- **Job:** the lowest rigid piece of a walking robot's foot. It spreads the load from four rubber mounts to four ground pads.
- **Datum:** the point under the ankle; x outward, y toward the heel, in mm.
- **Mounts, on top:** 26 diameter, at x −40 and 66, y −105 and 44. An M5 screw comes down through each.
- **Pads, bonded below:** 40 × 40 × 4, centred at x −50 and 76, y −138 and 78.
- **Toe cover:** fits round the front and is held from below at (−62, −95), (88, −95) and (13, −140) by 2.9 mm screws. Its inside runs from x −74 to 100, and forward to y −168.
- **Load:** 1,420 N on landing, at worst along the toe pads' front edge, y −158.
- The leg swings this piece, so weight counts.
- Dry indoor floors. Four a year; one shape must serve left and right feet.

The toe landing sets the thickness. Between the pads' front edge and the front mounts it bends the plate by 1,420 N × 53 mm = 75 N m. Across the mounts, 100 mm of width is left beside windows and threads, so 5 mm of thickness sees 181 MPa. At 3 mm it would be about 500 MPa, the yield strength of 7075-T6.

I mill it from 7075-T6 plate, 172 × 267 mm, which leaves 1 mm to the cover at the sides and toe. Six windows with 8 mm corners take out about 150 g between the mounts.

The M5 threads go right through. The cover's screws pass 3.4 mm holes, and their heads lie in the 4 mm that the pads hold clear of the floor. With no countersinks or steps, the plate can be turned over for the other foot.

CAD program (build123d, mm):

```python
"""Sole, drawn from the ankle itself, 145 above the floor; z points up, x and y are as in the brief."""

import math
from dataclasses import dataclass, replace
from build123d import *

ANKLE_Z = 145
THIN_PLATE = 6
X = Vector(1, 0, 0)
Y = Vector(0, 1, 0)


def frame(origin, z_dir, x_dir=None):
    """A place whose z points along z_dir."""
    return Plane(origin, x_dir or (Y if abs(Vector(z_dir).X) > 0.9 else X), z_dir).location


def top_view(z):
    """Sketch plane for (x, y); it extrudes toward +z."""
    return Plane.XY.offset(z)


def grid(us, vs):
    return [(u, v) for u in us for v in vs]


def outline(*corners):
    """A face through corners (u, v) or (u, v, radius)."""
    if sum(a[0] * b[1] - a[1] * b[0] for a, b in zip(corners, corners[1:] + corners[:1])) < 0:
        corners = corners[::-1]
    path = []
    for before, corner, after in zip(corners[-1:] + corners[:-1], corners, corners[1:] + corners[:1]):
        at = Vector(*corner[:2])
        if len(corner) < 3 or not corner[2]:
            path.append((at, None, at))
            continue
        back, on = (Vector(*before[:2]) - at).normalized(), (Vector(*after[:2]) - at).normalized()
        half = math.acos(back.dot(on)) / 2
        reach = corner[2] / math.tan(half)
        path.append((at + back * reach, at + (back + on).normalized() * (corner[2] / math.sin(half) - corner[2]), at + on * reach))
    edges = []
    for (start, mid, end), (following, _, _) in zip(path, path[1:] + path[:1]):
        if mid is not None:
            edges.append(Edge.make_three_point_arc(start, mid, end))
        if (following - end).length > 1e-6:
            edges.append(Edge.make_line(end, following))
    return Face(Wire(edges))


def window(u0, u1, v0, v1, radius=0):
    return outline((u0, v0, radius), (u1, v0, radius), (u1, v1, radius), (u0, v1, radius))


def half_section(*corners):
    """The face to revolve, through corners (diameter, z) or (diameter, z, chamfer)."""
    spots, points = [Vector(c[0] / 2, 0, c[1]) for c in corners], []
    for k, (corner, at) in enumerate(zip(corners, spots)):
        near = spots[k - 1], spots[(k + 1) % len(spots)]
        points += [at + (n - at).normalized() * corner[2] for n in near] if len(corner) > 2 else [at]
    return Face(Wire.make_polygon(points))


def pad(plane, amount, *faces, mode=Mode.ADD):
    """Extrudes sketches from a plane, in the part that is being built."""
    extrude([plane * face for face in faces], amount=amount, dir=plane.z_dir, mode=mode)


def pocket(plane, amount, *faces):
    pad(plane, amount, *faces, mode=Mode.SUBTRACT)


def turned(*corners):
    return Solid.revolve(half_section(*corners), 360, Axis.Z)


PITCH = {2: 0.4, 2.5: 0.45, 3: 0.5, 4: 0.7, 5: 0.8, 6: 1}
CLEARANCE = {2: 2.4, 2.5: 2.9, 2.9: 3.4, 3: 3.4, 4: 4.5, 5: 5.5, 6: 6.6}
CAP_HEAD = {2: 3.8, 2.5: 4.5, 3: 5.5, 4: 7, 5: 8.5, 6: 10}


@dataclass(frozen=True)
class Screws:
    """A pattern of screws: each place is under a head, and grip is the length that passes freely."""
    kind: str
    d: float
    length: float
    grip: float
    places: tuple
    sink: float = 0

    @property
    def name(self):
        return f"{self.kind} {'' if self.kind == 'Tapping screw' else 'M'}{self.d}x{self.length}"

    def moved(self, place):
        return replace(self, places=tuple(place * p for p in self.places))


def screws(d, length, grip, plane, points, way=1, kind="Cap screw", sink=0):
    """Screws with their heads on a sketch plane; way is 1 if the heads lie on the side toward which it extrudes."""
    return Screws(kind, d, length, grip, tuple(frame(plane.from_local_coords(p), plane.z_dir * way, plane.x_dir) for p in points), sink)


def clearance_holes(*patterns):
    for s in patterns:
        free, head = CLEARANCE[s.d], CAP_HEAD.get(s.d, 5.5) + 1
        if s.kind == "Sunk screw":
            mouth = [(0, s.sink), (2.24 * s.d + 2 * s.sink, s.sink), (free, (free - 2.24 * s.d) / 2)]
        else:
            mouth = [(0, s.sink), (head, s.sink), (head, 0), (free, 0)] if s.sink else [(0, 0), (free, 0)]
        hole = turned(*mouth, (free, -s.grip), (0, -s.grip))
        add([place * hole for place in s.places], mode=Mode.SUBTRACT)


def tapped_holes(*patterns, through=0):
    """Threads at their major diameter: blind ones 3.5 pitches deeper than the screw, or through so much metal."""
    for s in patterns:
        d = 0.8 * s.d if s.kind == "Tapping screw" else s.d
        floor = s.grip + through if through else s.length + 3.5 * PITCH.get(s.d, 0.5)
        hole = turned((0, -s.grip), (d, -s.grip), (d, -floor), (0, -floor))
        add([place * hole for place in s.places], mode=Mode.SUBTRACT)


PAD_T = 4
SOLE_T = 5
BUSH_HEIGHT = 12
REBOUND_T = 5
WASHER_T = 1.5
BUSH_SLEEVE = BUSH_HEIGHT + THIN_PLATE + REBOUND_T
SOLE_Z = PAD_T + SOLE_T - ANKLE_Z  # the sole plate's top
FOOT_X, TOE_Y, HEEL_Y = (-76, 102), -170, 100
BUSHES = grid((-40, 66), (-105, 44))
BUSH_SCREWS = screws(5, 30, BUSH_SLEEVE + WASHER_T, top_view(SOLE_Z + BUSH_SLEEVE + WASHER_T), BUSHES)
FOOT_COVER_SCREWS = screws(2.9, 13, SOLE_T, top_view(SOLE_Z - SOLE_T), [(-62, -95), (88, -95), (13, -140)], -1, "Tapping screw")

with BuildPart() as sole:
    pad(top_view(SOLE_Z), -SOLE_T, window(FOOT_X[0] + 3, FOOT_X[1] - 3, TOE_Y + 3, HEEL_Y, 6))
    pocket(top_view(SOLE_Z), -SOLE_T, *(window(x0, x1, y0, y1, 8) for x0, x1 in ((-24, 7), (19, 50)) for y0, y1 in ((-128, -64), (-52, 30), (56, 88))))
    clearance_holes(FOOT_COVER_SCREWS)
    tapped_holes(BUSH_SCREWS, through=SOLE_T)

result = sole.part
```
